One side of a robot's wrist is an open cable room: a coil of leads that winds with the tilt joint, a socket block, and the plugs of a motor. Design its lid.

Coordinates are from the tilt axis, x forward and z up; heights are from the lid's joint face, which lies on a gasket.
- The room's edge has its corners at (95, ±84), (−205, ±122) and (−354, ±106), rounded by 93, 200 and 62 mm.
- M8 threads: (82, 0) and (−160, ±96).
- Coil and clips rise to 19 mm, the drum inside the coil, socket block and power plug to 21 mm. A cable arches to 33 mm near (−299, 34).
- The wrist moves among car bodies and hoses: nothing should catch, and knocks must not reach the leads.
- IP54. Light, as it rides at the arm's end.
- 1,000 a year.

The contents are low nearly everywhere and tall in one place, so the lid is a shallow shell with a bump. Inside, the roof is 23 mm above the joint face, and 35 mm in the bump over the motor. Each clears what lies below by 2 mm; under the rounded edge the clips keep 1 mm. Making the whole lid 12 mm taller would only add bulk where the wrist passes car bodies.

Such a shape suits gravity die casting in A356. The metal mould gives smooth skins and pays at 1,000 a year. A 5 mm wall fills well and stands up to knocks. The sides lean by 8° and the bump by 42°, which lets the casting leave the mould and hoses slide off. Two sloping steps lead up to the bump from the front.

The outline follows the room's edge. The joint face is machined flat for the gasket. Five inner posts take the M8 screws, and their heads sit in deep counterbores, so nothing stands out to catch.

With the brief's three threads alone, the lid misses IP54: its rim runs on for 194 mm behind the last screws, and there it bends up instead of squeezing the gasket. Taken as a beam on rubber, the rim is held down by a screw for 3π/4 · ⁴√(4EI/k), about 200 mm each way along it, with E = 72,000 N/mm², I = 17,000 mm⁴ and k = 100 N/mm² for the gasket. The middle of the rear lies 280 mm from those screws. So two more posts stand at (−318, ±88), and no point of the rim is more than 160 mm from a screw. The housing's designer is asked for M8 threads there, 11.5 mm deep, and the gasket's designer for 9 mm holes with rubber to 12 mm round their centres.

A post at (−160, ±96) that stood alone would be 3.5 mm clear of the side wall, in a slot that closes to a sharp edge 13 mm up. The mould's steel would be too thin there, so a web, nearly as wide as the post, ties each of the four side posts to the wall.

The model, in FreeCAD:

```python
"""Wrist cover. The tilt axis is the y axis, and heights run along +y: the housing's face lies at y = 128, and the lid's joint face at y = 129, on a 1 mm gasket."""

import math
import FreeCAD as App
import Part
from FreeCAD import Vector

DIE_STOCK = 2
CLEARANCE = {8: 9}
X, Y, Z = Vector(1, 0, 0), Vector(0, 1, 0), Vector(0, 0, 1)
COVER_Y = 128
SLIM_CHEEK = [(95, -84, 93), (95, 84, 93), (-205, 122, 200), (-354, 106, 62), (-354, -106, 62), (-205, -122, 200)]
COVER_HEIGHT, COVER_WALL, COVER_BUMP, GASKET_T = 28, 5, 12, 1
BUMP = [(-205, -94, 30), (-205, 94, 30), (-334, 83, 46), (-334, -83, 46)]
BUMP_RAMP_X, BUMP_RAMPS = -165, [((-72, 66), -222), ((-4, 66), -201)]  # its foot; z from and to, and x of the top, of each step


def outline(points, height=0):
    """A wire through corners (u, v, radius), rounded where the radius is not 0."""
    spots, runs = [Vector(p[0], p[1], height) for p in points], []
    for k, corner in enumerate(spots):
        radius = points[k][2]
        if radius:
            a = (spots[k - 1] - corner).normalize()
            b = (spots[(k + 1) % len(spots)] - corner).normalize()
            half = a.getAngle(b) / 2
            leg = radius / math.tan(half)
            middle = corner + (a + b).normalize() * (radius / math.sin(half) - radius)
            runs.append([corner + a * leg, middle, corner + b * leg])
        else:
            runs.append([corner])
    edges = []
    for run, following in zip(runs, runs[1:] + runs[:1]):
        if len(run) == 3:
            edges.append(Part.Arc(*run).toShape())
        edges.append(Part.LineSegment(run[-1], following[0]).toShape())
    return Part.Wire(edges)


def inset(points, by):
    """A convex anticlockwise outline moved inward."""
    spots, moved = [Vector(p[0], p[1], 0) for p in points], []
    for k, corner in enumerate(spots):
        a = Z.cross(corner - spots[k - 1]).normalize()
        b = Z.cross(spots[(k + 1) % len(spots)] - corner).normalize()
        spot = corner + (a + b) * (by / (1 + a.dot(b)))
        radius = points[k][2]
        moved.append((spot.x, spot.y, radius - by if radius else 0))
    return moved


def oblong(u0, u1, v0, v1, radius=0):
    return [(u0, v0, radius), (u1, v0, radius), (u1, v1, radius), (u0, v1, radius)]


def block(points, at, height, edge=0, taper=0):
    """An outline extruded from a plane, with draft and a rounded top edge."""
    top = inset(points, height * math.tan(math.radians(taper)))
    solid = Part.makeLoft([outline(points), outline(top, height)], True, True)
    if edge:
        solid = solid.makeFillet(edge, [e for e in solid.Edges if abs(e.CenterOfMass.z - height) < 1e-3])
    return solid.transformed(at.toMatrix())


def cover_at(height):
    """The plane at a height above the joint face that looks along +y."""
    return App.Placement(Vector(0, COVER_Y + GASKET_T + height, 0), App.Rotation(X, -90))


# Socket cap screws: the points lie in the housing's face, under the gasket, and the heads stand grip above it
WRIST_COVER_SCREWS = [Vector(82, COVER_Y, 0), Vector(-160, COVER_Y, 96), Vector(-160, COVER_Y, -96), Vector(-318, COVER_Y, 88), Vector(-318, COVER_Y, -88)]
SCREW_M, SCREW_GRIP = 8, 11
WEB_WAYS = [Vector(0, 0, 1), Vector(0, 0, -1), Vector(-2, 0, 3), Vector(-2, 0, -3)]  # from each side post to the wall, about square to it


def bump_ramp(sides, top, wall):
    at = cover_at(COVER_HEIGHT - wall)
    points = oblong(-240, BUMP_RAMP_X + 30, wall - sides[1], -wall - sides[0])
    ramp = block(points, at * App.Placement(Vector(0, 0, -1), App.Rotation()), COVER_BUMP, 0, 20)
    run = (top - BUMP_RAMP_X) / COVER_BUMP
    corners = [(-250, -2), (BUMP_RAMP_X - 2 * run, -2), (top, COVER_BUMP), (-250, COVER_BUMP)]
    profile = Part.makePolygon([Vector(x, -100, z) for x, z in corners + corners[:1]])
    wedge = Part.Face(profile).extrude(Vector(0, 200, 0))
    return ramp.common(wedge.transformed(at.toMatrix()))


def wrist_cover_shell(wall):
    """The cover's outside, or with wall its inside."""
    foot = DIE_STOCK + bool(wall)
    shell = block(inset(SLIM_CHEEK, wall), cover_at(-foot), COVER_HEIGHT + foot - wall, 24 - wall, 8)
    bump = block(inset(BUMP, wall / 2), cover_at(COVER_HEIGHT - wall - 4), COVER_BUMP + 4, 12 - wall, 42)
    ramps = [bump_ramp(sides, top, wall) for sides, top in BUMP_RAMPS]
    return shell.fuse(bump).multiFuse(ramps).removeSplitter()


def post_web(post, way):
    """It fills the gap between a side post and the wall, and narrows toward the joint face for draft."""
    at = App.Placement(post + Y * 40, App.Rotation(X, way) * App.Rotation(X, 90))
    return block(oblong(0, 30, -12.5, 12.5), at, 44, 0, 3)


def wrist_cover_room():
    room = wrist_cover_shell(COVER_WALL)
    for post, way in zip(WRIST_COVER_SCREWS[1:], WEB_WAYS):
        room = room.cut(post_web(post, way))
    for point in WRIST_COVER_SCREWS:
        room = room.cut(Part.makeCone(11, 13, 44, point - Y * 4, Y))
    return room.removeSplitter()


cover = wrist_cover_shell(0).cut(wrist_cover_room()).removeSplitter()

# joint face
land = DIE_STOCK + 0.2
cover = cover.cut(Part.makeBox(900, land, 900, Vector(-450, COVER_Y + GASKET_T - land, -450)))

# cover screws: clearance holes from the joint face, and spot faces under the heads
for point in WRIST_COVER_SCREWS:
    cover = cover.cut(Part.makeCylinder(CLEARANCE[SCREW_M] / 2, SCREW_GRIP + 0.9, point - Y * 0.5, Y))
    cover = cover.cut(Part.makeCylinder(math.ceil(1.5 * SCREW_M + 2) / 2, COVER_HEIGHT, point + Y * SCREW_GRIP, Y))

result = cover
Part.show(result)
```
